Users set a small horizontal slide module fore and aft by hand, then lock it. I need the rail on its back that makes this possible, with at least 30 mm of setting and stops at both ends.

The rail lies on a flat plate, 118 x 39 mm. Datum: the plate's centre line, x along it, plate from x = -30.5 to 87.5, with M3 threads at x = -21.5 and 78.5. The part above it has a groove with 60 degree flanks, which covers x = -24 to 50 when the module is fully forward. The groove's mouth is 22.0 mm wide, 0.5 mm over the plate; its roof is 5.2 mm over the plate. A thumb screw comes down through that roof on the centre line. It has a plain tip of 2.2 mm and stands at x = 35.5 when the module is fully forward; setting the module back moves it toward +x. The module weighs 0.8 kg and hangs from the rail. Nothing may stick up into the groove. 300 wanted each year.

The module hangs from this rail, so its flanks carry the weight and guide the setting together. I make it the full 118 mm long, so the groove stays filled to within half a millimetre of its length as the module moves. The rail is 5 mm high, 0.2 mm under the groove's roof, and 26 mm wide at the top. The 60 degree flanks are 4 mm high, under a straight land of 1 mm that spares a sharp edge.

A blind slot in the top, 6 mm wide and 2.5 mm deep, takes the lock screw's tip. Tightened, the tip pushes the rail down onto the groove's flanks and locks it. The slot runs from x = 34.4 to 74.5, so its ends stop the tip after 40.1 - 2.2 = 37.9 mm.

Two countersunk M3 screws hold the rail, with their heads below the surface. It is milled from 6061 and anodised. A 1.2 mm hole also goes through at x = 57.

The model, in build123d:

```python
"""Dovetail rail. It lies with z = 0 on the module's flat plate."""

from math import radians, tan
from build123d import *

Z = Vector(0, 0, 1)
CLEAR = {2: 2.4, 2.5: 2.7, 3: 3.4, 4: 4.5, 5: 5.5}  # clearance holes
HEAD_CONE = {2.5: 5.5, 3: 6.3, 4: 8.4}  # cones of countersunk heads, carried on to the head's top: the countersink is cut to these
SUNK = 0.2  # a countersunk head lies so far under the face
BREAK = 0.4
SIDE = 42
CASE = 88
HALF = SIDE / 2
PLATE_DOWELS = [31, 57]
PLATE_FROM = -30.5
PLATE_TO = 87.5
PLATE_ENDS = [-21.5, 78.5]  # M3, 100 apart
DOVETAIL_HALF, DOVETAIL_HIGH, DOVETAIL_LAND, DOVETAIL_ANGLE, DOVETAIL_CORNER = 13, 5, 1, 60, 3
DOVETAIL_SLOT, DOVETAIL_SLOT_DEEP, DOVETAIL_HOLE = (34.4, 74.5, -3, 3, 2.95), 2.5, 1.2
HANGING = (Align.CENTER, Align.CENTER, Align.MAX)


def put(point, out):
    """The place at that point whose z points the way out."""
    return Plane(point, z_dir=out).location


def span(u0, u1, v0, v1, r=0, mode=Mode.ADD):
    """A rectangle between its limits, in the sketch at hand."""
    with Locations(((u0 + u1) / 2, (v0 + v1) / 2)):
        if r:
            RectangleRounded(u1 - u0, v1 - v0, r, mode=mode)
        else:
            Rectangle(u1 - u0, v1 - v0, mode=mode)


def outline(points):
    """A closed outline through the points, in the sketch at hand."""
    add(Face(Wire.make_polygon(points)))


def drilled(mouths, out, d, depth, lead=0):
    with Locations(*[put(p, out) for p in mouths]):
        Cylinder(d / 2, depth, align=HANGING, mode=Mode.SUBTRACT)
        if lead:
            Cone(d / 2, d / 2 + lead, lead, align=HANGING, mode=Mode.SUBTRACT)


def countersunk(mouths, out, d, depth, hole=None):
    hole = hole or CLEAR[d]
    drilled(mouths, out, hole, depth, (HEAD_CONE[d] - hole) / 2 + SUNK)


def dovetail_half(z):
    """Half the rail's width at that height above its underside."""
    return DOVETAIL_HALF - (DOVETAIL_HIGH - DOVETAIL_LAND - z) / tan(radians(DOVETAIL_ANGLE))


land = DOVETAIL_HIGH - DOVETAIL_LAND
with BuildPart() as rail:
    with BuildSketch():
        span(PLATE_FROM, PLATE_TO, -DOVETAIL_HALF, DOVETAIL_HALF, DOVETAIL_CORNER)
    extrude(amount=DOVETAIL_HIGH)
    chamfer(rail.edges().group_by(Axis.Z)[-1], BREAK)
    with BuildSketch(Plane.YZ):
        for s in (1, -1):
            outline([(s * dovetail_half(0), 0), (s * HALF, 0), (s * HALF, land), (s * DOVETAIL_HALF, land)][::s])
    extrude(amount=2 * CASE, both=True, mode=Mode.SUBTRACT)
    with BuildSketch(Plane.XY.offset(DOVETAIL_HIGH)):
        span(*DOVETAIL_SLOT)
    extrude(amount=-DOVETAIL_SLOT_DEEP, mode=Mode.SUBTRACT)
    countersunk([(x, 0, DOVETAIL_HIGH) for x in PLATE_ENDS], Z, 3, DOVETAIL_HIGH)
    drilled([(PLATE_DOWELS[1], 0, 0)], -Z, DOVETAIL_HOLE, DOVETAIL_HIGH)

result = rail.part
```
